Design the tunnel that guides a serving robot's battery and holds the socket it plugs into; 8,000 are needed a year. Take the middle of the pack's nose, at the level of its rails, as the datum, with y running back along the pack. The pack is 144 mm wide, 76 high and 214 long, weighs 4.5 kg, rests on the rails and slides in from behind, until stops on the chassis halt it 2 mm short of the socket's face. The chassis has M4 threads at rail height at x ±87, y 25 and 107. The socket hangs from two M3 screws at x ±22, y −11, with its top face 76.5 mm above the rails. Keep clear of two 26 mm posts at x ±99, y 65, and of motor leads that pass outside x ±80 between y −29 and −1. The place is dry and indoors.

The rails carry the pack's weight, so this part only guides the pack and fixes the socket in line with it. A hat of 2 mm galvanised sheet does both. It is blanked and bent four times, with all its holes punched in the flat.

The tunnel is 145 mm wide inside, 0.5 mm more than the pack on each side, and clears its top by 0.5 mm. That lines the pack up before it meets the socket. The roof runs from y −23 to 200. It starts ahead of the nose to carry the socket, and leaves the pack's last 14 mm free behind.

The feet reach out to x ±95 and take the four M4 screws in 4.5 mm holes. They are cut back in two places on each side, for the motor leads and for the posts. The zinc coating is enough indoors, so the hood needs no paint.

The part in CadQuery (millimetres):

```python
"""Battery hood. A hat over the battery: its tunnel, and the seat of its socket.

The origin is on the robot's floor line: the middle of the pack's nose, at the level of its rails, is at (0, 15, 92)."""

import cadquery as cq

SIDES = (1, -1)
CLEAR = {3: 3.4, 4: 4.5, 5: 5.5, 6: 6.6, 8: 9}  # clearance holes
CHASSIS_TOP = 90
RAIL_Z = CHASSIS_TOP + 2
HOOD_SCREWS = [(s * 87, y) for y in (40, 122) for s in SIDES]
BATTERY_SIZE = (144, 214, 76)
HOOD_T, HOOD_Y = 2, (-8, 215)
HOOD_TOP = RAIL_Z + BATTERY_SIZE[2] + 0.5 + HOOD_T

SOCKET_SCREWS = [(s * 22, 4) for s in SIDES]

t, x, top = HOOD_T, BATTERY_SIZE[0] / 2 + 0.5 + HOOD_T / 2, HOOD_TOP - HOOD_T / 2
foot = RAIL_Z + t / 2

# the section's right half, from the tunnel's ceiling round the foot to the top
half = [
    (x - t / 2, top - t / 2),
    (x - t / 2, RAIL_Z),
    (95, RAIL_Z),
    (95, RAIL_Z + t),
    (x + t / 2, RAIL_Z + t),
    (x + t / 2, HOOD_TOP),
]
hood = (
    cq.Workplane("XZ", origin=(0, HOOD_Y[0], 0))
    .polyline(half + [(-px, pz) for px, pz in reversed(half)])
    .close()
    .extrude(HOOD_Y[0] - HOOD_Y[1])
)

# the bends: radius t inside, 2 * t outside
hood = (
    hood.edges("|Y")
    .filter(lambda e: abs(e.Center().x) < 90 and foot < e.Center().z < top)
    .fillet(t)
)
hood = (
    hood.edges("|Y")
    .filter(lambda e: abs(e.Center().x) < 90 and not foot < e.Center().z < top)
    .fillet(2 * t)
)

# clear of the motors' leads and the rear posts
for y0, y1 in ((HOOD_Y[0], 24), (58, 102)):
    hood = hood.cut(
        cq.Workplane("XY", origin=(0, 0, RAIL_Z - 1))
        .pushPoints([(s * (x + 6 + 100) / 2, (y0 + y1) / 2) for s in SIDES])
        .rect(100 - (x + 6), y1 - y0)
        .extrude(4)
    )

hood = hood.cut(
    cq.Workplane("XY", origin=(0, 0, RAIL_Z))
    .pushPoints(HOOD_SCREWS)
    .circle(CLEAR[4] / 2)
    .extrude(t)
)
hood = hood.cut(
    cq.Workplane("XY", origin=(0, 0, HOOD_TOP))
    .pushPoints(SOCKET_SCREWS)
    .circle(CLEAR[3] / 2)
    .extrude(-t)
)

result = hood
```
